Inside a welded steel machine base, the removable floor plate needs something to screw up against along each long wall. The plate is 4 mm thick and weighs about 20 kg with the valves and electronics on it; its M6 clearance holes lie 20 mm from the wall's inner face, at 120 and 360 mm either side of the middle, and the base is 868 mm long inside. Sixty are needed a year.

The load is small, about 100 N a side, so what matters is thread depth and a straight seat. I use 40 × 8 mm flat bar in S235, sawn to length and welded to the wall; nothing in the shape calls for more than a saw, a drill and a tap.

At 40 mm wide, the holes 20 mm from the wall fall on the bar's centreline. At 8 mm thick, each M6 gets eight full threads, so the floor can come off for service many times without loose nuts. The bar is 800 mm long, which leaves 34 mm at each end for the base's corners and end welds, and still carries the outer screws 40 mm from its ends.

The model, in CadQuery:

```python
"""Ledge."""

import cadquery as cq

LEDGE = (40, 8)
LEDGE_LENGTH = 800
LEDGE_SCREWS = (-360, -120, 120, 360)

result = (
    cq.Workplane("XY")
    .rect(LEDGE_LENGTH, LEDGE[0])
    .extrude(LEDGE[1])
    .pushPoints([(x, 0) for x in LEDGE_SCREWS])
    .circle(6 / 2)
    .cutThruAll()
)
```
